All optics of a double-beam spectrophotometer stand on one bench inside its housing. Places are x/y from the housing's front left corner, heights from the table, in mm.

- Beam height 106. Mirror mounts stand at height 80, with optical faces at 62/42, 118/42, 62/301, 118/255, 160/255 and 160/156.
- Slit plates, 20 x 30 x 0.3: 62/192 and 118/192. Field lens, 15 across: 181/156. Lamp, monochromator and splitter need separate dark rooms, under a cover at height 122.
- Lamp front 95/301; detectors 329/156 and 313.5/255.
- Grating spindle 90/162, in two 16 x 5 bearings with outer faces at heights 55 and 84.
- Below hang its worm cradle (132/162) and motor bracket (132/96), and NEMA 17 motors at 118/220, for the filter wheel, and 256/146, for the hub of an 8-cell changer. The worm is slid into mesh.
- Drain spout, 9 across: 286/255. The reference cell's well, to which it belongs, stands on three feet, 9.2 from the spout's axis, and is screwed from below.
- Home sensors, each with two screws 18 apart: 90/190, hung at height 60, and 204/156, on top of the plate.
- The grating's worm wheel carries a 5 mm stop pin, 25 from the spindle, and turns through 47° between two stops. Its spring hooks onto a 5 mm anchor pin at 65/112.
- Housing posts, height 77: 30/180, 284/92 and 308/294. The housing may twist.
- 5 to 35 °C.
- 3,000 a year.

Mirrors, slits and grating must keep their places to each other, so one part holds them all. It is injection moulded in black PBT with 30% glass. Cast aluminium would need machining and blackening. Along the fibres a 150 mm arm grows 150 x 30 K x 0.00003 = 0.14 mm, against 0.10 mm in aluminium. Drift is to be tested.

Only three screws hold it, so a twisted housing does not bend it. A skirt and eight ribs stiffen the 3 mm plate from below.

The dark rooms' walls rise 42 mm, 3 mm thick at the foot and about 2.2 mm at the top. Slits and field lens drop into frames from above. Two angled baffles between grating and slits trap stray light.

Both grating bearings sit in one moulded column, 24 mm apart between centres. Three ribs in each seat centre the bearing while its adhesive cures.

The holes for lamp, worm cradle and motor bracket are 4 mm for M3 screws. That leaves 0.5 mm each way to align the lamp and set the worm's mesh.

The part in CadQuery (millimetres):

```python
"""Chassis."""

from math import asin, atan2, cos, degrees, radians, sin, tan
import cadquery as cq


def polar(r, angle, about=(0, 0)):
    return about[0] + r * cos(radians(angle)), about[1] + r * sin(radians(angle))


def square(pitch, about=(0, 0)):
    return [(about[0] + i * pitch / 2, about[1] + j * pitch / 2) for i in (-1, 1) for j in (-1, 1)]


def turned(x, y, angle, z=0):
    return cq.Location((x, y, z), (0, 0, 1), angle)


WALL = 3
CENTRE = CX, CY = 256, 146
NOSE_R = 94
PILOT = {2.2: 1.8, 2.9: 2.4, 3.5: 2.9}
CLEAR = {2.2: 2.5, 2.9: 3.4, 3: 3.4, 3.5: 4.5}
BENCH_Z, BEAM_Z, ROOF_Z, BOSS_Z, SKIRT_Z = 80, 106, 122, 71, 67
UNDER_Z = BENCH_Z - WALL
BENCH_POSTS = [(30, 180), (284, 92), (308, 294)]  # both cell bays lie inside their triangle
RIBS = [(182.4, 184.8, 38, 273), (224, 226.4, 61, 211), (298, 300.4, 71, 211), (88.8, 91.2, 50, 153),
        (42, 183, 48.7, 51.1), (42, 331, 103, 105.4), (183, 331, 186, 188.4), (183, 330, 210, 212.4)]
ROOMS = [[(44, 27), (138, 27), (138, 192), (44, 192)],  # monochromator
         [(93, 195), (141, 195), (141, 137), (178, 137), (178, 273), (93, 273)],  # filters and splitter
         [(44, 195), (90, 195), (90, 276), (178, 276), (178, 326), (44, 326)]]  # lamp
CHAMBER = [(41, 24), (141, 24), (141, 134), (181, 134), (181, 329), (41, 329)]
ROOF_SCREWS = [(90, 29), (46, 140), (136, 125), (46, 324), (176, 324), (176, 205)]
CELLS = 8
CELL_R = 53
CELL = polar(CELL_R, -90 / CELLS)  # skewed, so that the beam misses the hub and leaves between two cells
REFERENCE = (286, 255)
SPOUT_D = 9
CUP_FEET = [polar(9.2, a) for a in (45, 165, 285)]
SAMPLE_Y = CY - CELL[1]
LENS_D = 15
FOCAL = 150
ARM = 28
GRATING = GX, GY = 90, 162
GRATING_RANGE = (-2, 45)
COLLIMATOR, CAMERA = (GX - ARM, 42), (GX + ARM, 42)
ENTRANCE, EXIT = [(x, y + FOCAL) for x, y in (COLLIMATOR, CAMERA)]
LAMP, LAMP_HOLES = (95, 301), [(10, -14), (50, 14), (10, 14), (50, -14)]
CONDENSER, RELAY, SPLITTER = (ENTRANCE[0], LAMP[1]), (EXIT[0], REFERENCE[1]), (160, REFERENCE[1])
FOLD = (SPLITTER[0], SAMPLE_Y)
SLIT_PLATE, BAFFLE_X, BAFFLE_L, BAFFLE_SPLAY = (20, 30), 14.5, 40, 8
GATES, GATE = [(ENTRANCE[0], 193.5, 0), (EXIT[0], 193.5, 0), (179.5, SAMPLE_Y, 90), (179.5, REFERENCE[1], 90)], 10
FRAMES = [(turned(*ENTRANCE, 180), SLIT_PLATE), (turned(*EXIT, 180), SLIT_PLATE), (turned(181, SAMPLE_Y, -90), (LENS_D, LENS_D))]
MOUNT_HOLES = [(13, -6), (13, 6)]
DETECTORS, DETECTOR_T, DETECTOR_EAR = [(CX + 73, SAMPLE_Y), (313.5, REFERENCE[1])], 10, 17
FILTERS = (EXIT[0], 220)
MOTOR_PITCH = 31
MOTOR_BOSS = 22
MODULE = 0.8
TEETH = 90
WORM_D = 12
WORM_Z = 50
WORM_REACH = 66
WHEEL_T = 6
WHEEL_STEP = 2
WHEEL_PIN_R = 25
WHEEL_PIN_ANGLE = 160
WHEEL_MAGNET = (0, 28)
BEARING_D, BEARING_T, BEARING_Z = 16, 5, (WORM_Z + WHEEL_T / 2 + WHEEL_STEP, 84)
DRIVE = (GX + (MODULE * TEETH + WORM_D) / 2, GY - WORM_REACH)
BRACKET_HOLES = [(-15, -13), (15, -13)]
CRADLE_HOLES = [(0, -10), (0, 10)]
ANCHOR = (GX - WHEEL_PIN_R, GY - 50)
SPRING_Z = 59
PIN_D = 5
STOP_Z = 63.5
SENSOR_Z = 60
NECK_H = SPRING_Z - WORM_Z + WHEEL_T / 2
SENSORS, SENSOR_PITCH = [(GX, GY + WHEEL_MAGNET[1]), (CX - CELL[0], SAMPLE_Y)], 18
CABLE_WAYS = [(LAMP[0] + 73, LAMP[1]), (SENSORS[1][0], SAMPLE_Y + 20)]


def peg(points, d, root, tip, draft=0.6):
    """Round bosses or cored holes, d across at the root and narrowing to the tip."""
    h = abs(tip - root)
    start, way = cq.Vector(0, 0, 0), cq.Vector(0, 0, 1 if tip > root else -1)
    if draft:
        solid = cq.Solid.makeCone(d / 2, d / 2 - h * tan(radians(draft)), h, start, way)
    else:
        solid = cq.Solid.makeCylinder(d / 2, h, start, way)
    return cq.Workplane("XY", origin=(0, 0, root)).pushPoints(points).eachpoint(lambda loc: solid.moved(loc))


def bore(d, z0, z1, points=((0, 0),)):
    return peg(points, d, z0, z1, 0)


def pilot(screw, mouth, bottom, points):
    """Cored holes in which a screw forms its thread."""
    return peg(points, PILOT[screw], mouth, bottom)


def pull(wire, root, tip, draft=0.6):
    """Extrudes a plan from the height root, narrowing to the height tip."""
    solid = cq.Workplane("XY").add(wire).toPending().extrude(abs(tip - root), taper=draft)
    if tip < root:
        solid = solid.mirror("XY")
    return solid.translate((0, 0, root))


def outline(points, r=0):
    wire = cq.Wire.makePolygon([cq.Vector(*p) for p in points], close=True)
    if r:
        face = cq.Face.makeFromWires(wire)
        wire = face.fillet2D(r, face.Vertices()).outerWire()
    return wire


def rect(x0, x1, y0, y1, r=0):
    return outline([(x0, y0), (x1, y0), (x1, y1), (x0, y1)], r)


def bearing_of(a, b):
    return degrees(atan2(b[1] - a[1], b[0] - a[0]))


OPTICS = {"Condenser": (CONDENSER, -45, 5), "Collimator": (COLLIMATOR, (90 + bearing_of(COLLIMATOR, GRATING)) / 2, 5),
          "Camera": (CAMERA, (90 + bearing_of(CAMERA, GRATING)) / 2, 5),
          "Relay": (RELAY, -45, 5), "Splitter": (SPLITTER, 225, 1), "Fold": (FOLD, 45, 5)}
MOUNTS = {name: turned(*at, angle, BENCH_Z) * cq.Location((-t, 0, 0)) for name, (at, angle, t) in OPTICS.items()}
MOUNT_SCREWS = [(m * cq.Location((x, y, 0))).toTuple()[0][:2] for m in MOUNTS.values() for x, y in MOUNT_HOLES]
DETECTOR_SCREWS = [(x + DETECTOR_T / 2, y + s * DETECTOR_EAR) for x, y in DETECTORS for s in (-1, 1)]
WELL_SCREWS = [(REFERENCE[0] + x, REFERENCE[1] + y) for x, y in CUP_FEET]
SENSOR_SCREWS = [(x + s * SENSOR_PITCH / 2, y) for x, y in SENSORS for s in (-1, 1)]
BRACKET_SCREWS = [(DRIVE[0] + x, DRIVE[1] + y) for x, y in BRACKET_HOLES]
CRADLE_SCREWS = [(DRIVE[0] + x, GY + y) for x, y in CRADLE_HOLES]  # abreast of the spindle, so that the bench's growth doesn't turn the grating
MOTOR_SCREWS = square(MOTOR_PITCH, CENTRE) + square(MOTOR_PITCH, FILTERS)
LAMP_SCREWS = [(LAMP[0] + x, LAMP[1] + y) for x, y in LAMP_HOLES]

plate = (
    cq.Sketch()
    .polygon([(40, 22), (146, 22), (215, 47), (332, 170), (332, 305), (294, 305), (294, 275), (185, 275), (185, 331),
              (40, 331), (40, 202), (19, 190), (19, 170), (40, 158), (40, 22)])
    .push([turned(CX, CY, 180)])  # the circle's seam falls inside the plate
    .circle(NOSE_R - 6.5)
    .reset()
    .clean()
    .vertices()
    .fillet(6)
    .reset()
    .wires()
    .val()
)
beside = 2 * degrees(asin((2.9 + PIN_D / 2) / 2 / WHEEL_PIN_R))
stops = [polar(WHEEL_PIN_R, WHEEL_PIN_ANGLE + a, GRATING) for a in (GRATING_RANGE[0] - beside, GRATING_RANGE[1] + beside)]
bosses = MOUNT_SCREWS + DETECTOR_SCREWS + SENSOR_SCREWS[2:]

body = pull(plate, BENCH_Z, SKIRT_Z, draft=1)
body = body.cut(pull(plate.offset2D(-WALL)[0], SKIRT_Z, UNDER_Z, draft=1))
for rib in RIBS:
    body = body.union(pull(rect(*rib), UNDER_Z, SKIRT_Z + 1))

# Three dark rooms, with gates for the beam
body = body.union(pull(outline(CHAMBER, 4), BENCH_Z, ROOF_Z))
for room in ROOMS:
    body = body.cut(pull(outline(room, 1.5).offset2D(0.4)[0], ROOF_Z, BENCH_Z))
for side in (-1, 1):  # baffles trap what misses the grating, and shade the slits
    baffle = rect(-1.3, 1.3, -BAFFLE_L, 1).moved(turned(GX + side * BAFFLE_X, EXIT[1], side * BAFFLE_SPLAY))
    body = body.union(pull(baffle, BENCH_Z, ROOF_Z))
for at, (w, h) in FRAMES:  # slits and field lens stand in these, and shut their gates
    lean = h * tan(radians(0.6))
    frame = rect(-w / 2 - 2.5, w / 2 + 2.5, -1.5, 1.3).moved(at)
    slot = rect(-w / 2 - 0.05 - lean, w / 2 + 0.05 + lean, -lean / 2, 3).moved(at)
    body = body.union(pull(frame, BENCH_Z, BEAM_Z + h / 2))
    body = body.cut(pull(slot, BEAM_Z + h / 2, BEAM_Z - h / 2))
for x, y, turn in GATES:
    gate = rect(-GATE / 2 - 0.6, GATE / 2 + 0.6, -5, 5).moved(turned(x, y, turn))
    body = body.cut(pull(gate, ROOF_Z, BEAM_Z - GATE / 2, draft=2))
body = (
    body.union(peg(ROOF_SCREWS, 10, BENCH_Z, ROOF_Z, draft=1))
    .cut(peg(ROOF_SCREWS, 5.5, UNDER_Z, ROOF_Z - 9))
    .cut(pilot(2.9, ROOF_Z, ROOF_Z - 9, ROOF_SCREWS))
)

# Bearing housing, stops and spring anchor of the grating
for end, inward in zip(BEARING_Z, (1, -1)):
    centring = [polar(BEARING_D / 2 + 1, a, GRATING) for a in (30, 150, 270)]
    body = (
        body.union(peg([GRATING], BEARING_D + 5, UNDER_Z + 1, end))
        .cut(peg([GRATING], BEARING_D - 1.6, end, UNDER_Z + 1))
        .cut(bore(BEARING_D + 0.16, end, end + inward * BEARING_T, [GRATING]))
        .union(peg(centring, 2, end, end + inward * BEARING_T, draft=0))  # ribs centre the bearing in its bond
    )
body = (
    body.union(peg(stops, 6, UNDER_Z, STOP_Z))
    .cut(pilot(2.9, STOP_Z, UNDER_Z - 2, stops))
    .union(peg([ANCHOR], 2 * PIN_D, UNDER_Z, STOP_Z))
    .cut(peg([ANCHOR], PIN_D + 0.4, STOP_Z, SPRING_Z + NECK_H))
    .cut(peg([ANCHOR], PIN_D - 1.2, STOP_Z, UNDER_Z + 1))
    .union(peg(bosses, 6.5, UNDER_Z, BOSS_Z))
    .cut(pilot(2.9, BENCH_Z, BOSS_Z + 1.4, bosses))
    .union(peg(SENSOR_SCREWS[:2], 6.5, UNDER_Z, SENSOR_Z))
    .cut(pilot(2.9, SENSOR_Z, UNDER_Z, SENSOR_SCREWS[:2]))
    .cut(bore(MOTOR_BOSS + 0.2, BENCH_Z, UNDER_Z, [CENTRE, FILTERS]))
    .cut(bore(CLEAR[3], BENCH_Z, UNDER_Z, MOTOR_SCREWS))
    .cut(bore(CLEAR[3.5] - 0.5, BENCH_Z, UNDER_Z, BENCH_POSTS + WELL_SCREWS + LAMP_SCREWS + BRACKET_SCREWS + CRADLE_SCREWS))  # play to align lamp and worm
)
for x, y in DETECTORS:
    body = body.cut(pull(rect(x + 2, x + 15, y - 13, y + 13, 1), SKIRT_Z, BENCH_Z))
body = body.cut(bore(14, BENCH_Z, UNDER_Z, CABLE_WAYS))
body = body.cut(bore(SPOUT_D + 0.4, BENCH_Z, UNDER_Z, [REFERENCE]))

result = body
```
